- Job: an open, single-use bench trough that holds watery reagent for a pipette. It is filled to 5 mL by eye, within 0.5 mL, and takes 8 mL before overflowing.
- Datum: the bench plane, at the centre of the trough.
- Pipette: eight tips in a row along the centreline, from −31.5 to +31.5 mm at 9 mm pitch. Each is 1 mm across at its end and 3 mm across 15 mm above it. Pressed down with 2 N in all, they must still draw.
- At 1 mm of depth, at most 0.2 mL may remain.
- The rest is poured from any corner into a tube with a 27 mm mouth.
- Fingers pinch the long sides at mid-height with 3 N.
- Empty troughs stack on each other, fifty within 400 mm, and must come apart.
- Room: 115 x 60 x 20 mm. Mass: up to 5 g.
- 4 to 40 °C; sterilised by radiation at up to 30 kGy.
- 500,000 a year, at €0.10 each.

Little liquid may stay under a 63 mm row of tips, so the section is a V, 68° included, with a level bottom about 66 mm long. It leaves 0.10 mL at 1 mm of depth. The bottom's R0.4 rounds hold a 1 mm tip 0.1 mm off the floor, so it cannot seal.

Mass and price point to thermoformed HIPS, which also bears the radiation. A 0.8 mm sheet gives a wall of about 0.4 mm and a mass of about 4 g. The same sheet forms the rim, the skirt and a 100 x 49.5 mm flange to stand on. A step stiffens each long side against the pinch.

Four channels climb at 12° to the corner lips and drain back when the trough is level. A ridge marks 5 mL, 10.9 mm above the bench.

Two indents a side carry the next trough 6.9 mm higher, so fifty take 354 mm. The pairs are 49 and 35 mm apart, so alternate troughs must lie end for end.

CAD program (CadQuery, mm):

```python
"""Reservoir."""

from math import atan2, cos, degrees, radians, tan
import cadquery as cq

WALL = 0.4  # the mean after forming, which leaves about 0.2 at the thinnest place
HEIGHT = 16
FLANGE_L, FLANGE_W, FLANGE_R = 100, 49.5, 9
RIM_L, RIM_W = 82, 30
END_DRAFT, SIDE_DRAFT = 8, 12
STEP_W, STEP_Z = 1.4, 6
EDGE_R, FOOT_R = 0.8, 0.7
COLUMN_TOP, COLUMN_FOOT = (9, 5.7), (11.9, 8.6)
COLUMN_BLEND = 4
MOUTH_L, MOUTH_W, MOUTH_R = 72, 21, 1.5  # the length reaches into the rounded edge
TROUGH_L = 70.5  # between the end walls, before the mouth is rounded
V_DRAFT, V_END_DRAFT, V_BLEND = 34, 7, 2.5
BOTTOM_Z, ROOT_R = 1.1, 0.4  # the V runs down to a bottom as narrow as a tip's end
FILL_Z = 10.9  # the level of 5 mL
FILL_L, FILL_PROUD, FILL_SLOPE, FILL_DRAFT, FILL_R = 15, 0.3, 45, 5, 0.5
SPOUT_R, SPOUT_SLOPE, SPOUT_DIP, THROAT_R = 3.4, 12, 0.2, 3
LIP_REACH, LIP_R, LIP_BLEND = 10.6, 2.5, 2  # the reach is along the diagonal, before the edge is rounded
LIP_LEAN = 25  # the overhang is kept to 0.35, so that the warm shell strips from the tool
LUG_PITCH_NEAR = 49
LUG_PITCH_FAR = 35
LUG_W, LUG_Z, LUG_SPLAY, LUG_R, LUG_BLEND = 3, 9.5, 30, 0.3, 1
LUG_DEPTH, LUG_DRAFT = 2.4, 1  # the back has draft in place of an undercut, and so runs out in the rim's edge
BASE = 3  # depth of the solid forms under the flange
CORNERS = [
    cq.Location((x * MOUTH_L / 2, y * MOUTH_W / 2, 0), (0, 0, 1), degrees(atan2(y, x)))
    for x in (1, -1)
    for y in (1, -1)
]


def slope(angle):
    return tan(radians(angle))


def skirt_x(z):
    return RIM_L / 2 + (HEIGHT - z) * slope(END_DRAFT)


def skirt_y(z):
    return RIM_W / 2 + (HEIGHT - z) * slope(SIDE_DRAFT)


def trough_x(z):
    return TROUGH_L / 2 - (HEIGHT - z) * slope(V_END_DRAFT)


def trough_y(z):
    return MOUTH_W / 2 - (HEIGHT - z) * slope(V_DRAFT)


def creases(body, below=HEIGHT - 1):
    """The edges between the flange and that height at which two faces meet at an angle."""
    shape = body.val()
    found = []
    for edge in shape.Edges():
        middle = edge.positionAt(0.5)
        if WALL <= middle.z <= below:
            n = [face.normalAt(middle) for face in edge.ancestors(shape, "Face").Faces()]
            if n[0].getAngle(n[-1]) > radians(5):
                found.append(edge)
    return found


def inner_edges(face):
    """The edges of the openings in a face."""
    return [edge for wire in face.innerWires() for edge in wire.Edges()]


def copies(body, places):
    """The same body at each of the places."""
    return cq.Workplane().newObject([body.val().moved(place) for place in places])


def column(inset):
    """A corner column, with the pouring lip that leans out of its top."""
    lip = (
        cq.Workplane(cq.Plane(origin=(-LIP_R, 0, 0), xDir=(-1, 0, 0), normal=(0, 0, 1)))
        .cylinder(HEIGHT, LIP_R - inset)
        .rotate((0, 0, 0), (0, 1, 0), LIP_LEAN)
        .translate((LIP_REACH, 0, HEIGHT))
    )
    above = cq.Workplane(origin=(0, 0, HEIGHT)).box(
        4 * HEIGHT, 4 * HEIGHT, 2 * HEIGHT, centered=(True, True, False)
    )
    body = (
        cq.Workplane(origin=(0, 0, HEIGHT))
        .ellipse(COLUMN_TOP[0] - inset, COLUMN_TOP[1] - inset, rotation_angle=180)
        .workplane(offset=-HEIGHT)
        .ellipse(COLUMN_FOOT[0] - inset, COLUMN_FOOT[1] - inset, rotation_angle=180)
        .loft()
        .union(lip)
        .cut(above)
    )
    return body.newObject(creases(body, HEIGHT - WALL)).fillet(LIP_BLEND + inset)


def lug(inset):
    """The room of one indent: a level ledge, a nearly upright back and splayed sides."""
    back, reach = skirt_y(LUG_Z) - LUG_DEPTH - inset, 2 * LUG_DEPTH
    near = (LUG_W + inset) / 2
    far = near + reach * slope(LUG_SPLAY)
    z = LUG_Z - inset
    ledge = cq.Wire.makePolygon(
        [
            cq.Vector(-far, -back - reach, z),
            cq.Vector(far, -back - reach, z),
            cq.Vector(near, -back, z),
            cq.Vector(-near, -back, z),
        ],
        close=True,
    )
    room = cq.Solid.extrudeLinear(
        cq.Face.makeFromWires(ledge), cq.Vector(0, HEIGHT * slope(LUG_DRAFT), HEIGHT)
    )
    return cq.Workplane(obj=room).edges().fillet(LUG_R + inset)


def skirt(inset):
    body = (
        cq.Workplane(origin=(0, 0, HEIGHT))
        .rect(2 * (skirt_x(HEIGHT) - inset), 2 * (skirt_y(HEIGHT) - inset))
        .workplane(offset=-HEIGHT)
        .rect(2 * (skirt_x(0) - inset), 2 * (skirt_y(0) - inset))
        .loft()
        .union(copies(column(inset), CORNERS))
    )
    body = body.newObject(creases(body)).fillet(COLUMN_BLEND + inset)

    # The step along both sides runs out in the columns
    foot, top_z = skirt_y(0) + STEP_W - inset, STEP_Z - inset
    top = foot - top_z * slope(SIDE_DRAFT)
    step = (
        cq.Workplane("YZ", origin=(-MOUTH_L / 2, 0, 0))
        .polyline([(-foot, 0), (foot, 0), (top, top_z), (-top, top_z)])
        .close()
        .extrude(MOUTH_L)
        .edges("|X and >Z")
        .fillet(EDGE_R - inset)
    )
    body = body.union(step)
    body = body.newObject(creases(body)).fillet(EDGE_R + inset)

    # Two stacking lugs in each side
    for turn, pitch in ((0, LUG_PITCH_NEAR), (180, LUG_PITCH_FAR)):
        places = [cq.Location((x * pitch / 2, 0, 0), (0, 0, 1), turn) for x in (-1, 1)]
        body = body.cut(copies(lug(inset), places))
    return body.newObject(creases(body)).fillet(LUG_BLEND - inset)


def trough(inset):
    """The room for the liquid."""
    sections = []
    for z, radius in ((HEIGHT + 1, V_BLEND), (BOTTOM_Z - inset, ROOT_R)):
        sections.append(
            cq.Sketch()
            .rect(2 * (trough_x(z) + inset), 2 * (trough_y(z) + inset / cos(radians(V_DRAFT))))
            .vertices()
            .fillet(radius + inset / 2)
            .moved(cq.Location((0, 0, z)))
        )
    return cq.Workplane().placeSketch(*sections).loft().edges("<Z").fillet(ROOT_R + inset / 2)


def basin(inset):
    """A block as high as the rim, with the trough and the four spouts sunk in it."""
    spout = (
        cq.Workplane(cq.Plane(origin=(-SPOUT_R, 0, 0), xDir=(-1, 0, 0), normal=(0, 0, 1)))
        .cylinder(2 * MOUTH_W, SPOUT_R + inset)
        .rotate((0, 0, 0), (0, 1, 0), 90 - SPOUT_SLOPE)
        .translate((LIP_REACH, 0, HEIGHT - SPOUT_DIP))
    )
    body = (
        cq.Workplane()
        .box(FLANGE_L, FLANGE_W, HEIGHT - inset, centered=(True, True, False))
        .cut(trough(inset))
        .cut(copies(spout, CORNERS))
    )
    throats = [edge for edge in creases(body, HEIGHT - inset - 0.1) if edge.Center().z > FILL_Z]
    body = body.newObject(throats).fillet(THROAT_R - inset)
    rim = body.faces(">Z").val()
    return body.newObject(inner_edges(rim)).fillet(MOUTH_R - inset)


def fill_line(inset):
    """A low ridge on the far wall of the trough."""
    profile = (
        cq.Workplane("YZ", origin=(inset - FILL_L / 2, trough_y(FILL_Z) - FILL_PROUD, FILL_Z))
        .polyline([(0, 0), (-2 * slope(FILL_DRAFT), -2), (2, -2), (2, 2 * slope(FILL_SLOPE))])
        .close()
    )
    if inset:
        profile = profile.offset2D(-inset)
    return profile.extrude(FILL_L - 2 * inset).edges().fillet(FILL_R - inset)


def form(inset):
    """All that lies under the top face (inset 0), or under the underside (inset WALL)."""
    body = skirt(inset).intersect(basin(inset))
    body = body.newObject(creases(body, HEIGHT + 1)).fillet(EDGE_R - inset)
    base = (
        cq.Workplane(origin=(0, 0, -BASE))
        .rect(FLANGE_L, FLANGE_W)
        .extrude(BASE + WALL - inset)
        .edges("|Z")
        .fillet(FLANGE_R)
    )
    body = body.union(base)
    flange = sorted(body.faces("|Z").vals(), key=lambda face: face.Center().z)[1]
    body = body.newObject(inner_edges(flange)).fillet(FOOT_R + inset)
    return body.union(fill_line(inset))


result = form(0).cut(form(WALL))
```
